- It takes the output of a robot joint's gear to the next link: 150 N·m of torque at work, up to 270 N·m while the brake's clutch slips, and as much in bending.
- Datum: the end face of the gear's output ring, on the joint axis.
- That ring is 84 mm outside and 11 mm thick. Sixteen M4 x 25 screws on a 73 mm circle pass through flange and ring into threads 10 mm deep behind it.
- The next link meets it 13 mm from the datum. Two clamp halves draw both together over beads 88 mm across and 3 mm wide, with 30° flanks, an 83 mm neck and a shoulder 6 mm behind the joint.
- The link's face has a 76.2 mm bore and sixteen V-grooves, 2 mm deep from the joint and one of them 2 mm wider, with flanks 30° from the face.
- A steel tube, 20.64 mm at its seat, is pressed into the middle and carries wires.
- A loose sealing ring with an 88.6 mm bore lies round the outside.
- 12,000 needed a year.

Nearly every surface is round and must run true, so the flange is turned on both sides, then milled and drilled.

A 1.5 mm deep recess centres it on the gear's ring. The plate is 6 mm thick, which leaves the screws 25 - 6 - 11 = 8 mm of thread. Each screw's share of the largest torque is 270 / (0.0365 x 16) = 462 N, which friction carries: a 12.9 screw's preload of 6 kN holds 600 N at a coefficient of 0.1.

The 7 mm screw heads don't fit inside the 76.2 mm bore, so each has a 7.4 mm pocket that bites into the skirt. The pockets lie midway between the teeth and leave those whole, but for a nick at the foot of the wide one. Behind the bead only 1.3 mm of wall remains there, with the joint's torque and bending going through it, hence 7075-T6.

The teeth stand 1.5 mm past the joint plane and bear on their flanks, so they seat without play. One is 2 mm wider and sets the angle. The 20.6 mm hole gives the tube 0.04 mm of press fit.

CAD program (CadQuery, mm):

```python
"""Large output flange. The datum, the end face of the gear's output ring, lies at z = -53, and the next link toward -z."""

import math
import cadquery as cq

SLIP = 0.015
CLEARANCE = 4.5  # M4

out = 66  # middle of the flat ring at the output
ring_r = 56
spline = (42, -53)  # circular spline: radius, from z
out_screws = (36.5, 16)  # radius, count
flange_t = 6
tube_r = 10
TUBE_SEAT = 0.3

bore_r = 38.1
bead_r = ring_r - 12
FLANK, TEETH, TOOTH_APEX, TOOTH_H, KEY_TOOTH, FACE_GAP = 30, 16, 2, 1.5, 2, 0.1
BEAD_W = 3
BEAD_H = 2.5
NECK_END = 6
EDGE = 0.3  # chamfer


def tan(degrees):
    return math.tan(math.radians(degrees))


def vee(flat):
    """A V-shaped tooth on +x, pointing to -z from the joint, with half the width of its flat tip."""
    half = (TOOTH_APEX + 2 * FACE_GAP) / tan(FLANK)
    tip = [(flat, -TOOTH_APEX), (-flat, -TOOTH_APEX)] if flat else [(0, -TOOTH_APEX)]
    return (
        cq.Workplane("YZ", origin=(bore_r - 2, 0, -out))
        .polyline([(-half - flat, 2 * FACE_GAP), (half + flat, 2 * FACE_GAP), *tip])
        .close()
        .extrude(bead_r - bore_r + 3)
    )


def tooth_gaps():
    """What is milled away between the teeth; the one on +x is wider, and clocks it."""
    gaps = (
        cq.Workplane("XY", origin=(0, 0, -out - TOOTH_H - 0.2))
        .circle(bead_r + 0.5)
        .circle(bore_r - 0.5)
        .extrude(TOOTH_H + 0.2 + FACE_GAP)
    )
    for k in range(TEETH):
        tooth = vee(KEY_TOOTH / 2 if k == 0 else 0)
        gaps = gaps.cut(tooth.rotate((0, 0, 0), (0, 0, 1), k * 360 / TEETH))
    return gaps


# It centres on the circular spline, and carries the cable tube.
face, pilot, seat = spline[1], spline[0] + SLIP, tube_r + TUBE_SEAT
floor = face - flange_t
top = face + 1.5
end = -out - TOOTH_H
neck = bead_r - BEAD_H

result = (
    cq.Workplane("XZ")
    .polyline([
        (pilot + EDGE, top), (pilot, top - EDGE),
        (pilot, face),
        (seat + EDGE, face), (seat, face - EDGE),
        (seat, floor + EDGE), (seat + EDGE, floor),
        (bore_r, floor),
        (bore_r, end),
        (bead_r - EDGE, end), (bead_r, end + EDGE),
        (bead_r, BEAD_W - out),
        (neck, BEAD_W + BEAD_H * tan(FLANK) - out),
        (neck, NECK_END - out),
        (bead_r, NECK_END - out),
        (bead_r, top - EDGE), (bead_r - EDGE, top),
    ])
    .close()
    .revolve(360, (0, 0, 0), (0, 1, 0))
)

# The screws' even places straddle the x axis.
screws = cq.Workplane("XY", origin=(0, 0, floor)).polarArray(
    out_screws[0], 180 / out_screws[1], 360, out_screws[1]
)
result = (
    result
    .cut(screws.circle(CLEARANCE / 2).extrude(flange_t, combine=False))
    .cut(screws.circle(3.7).extrude(-10, combine=False))
    .cut(tooth_gaps())
)
```
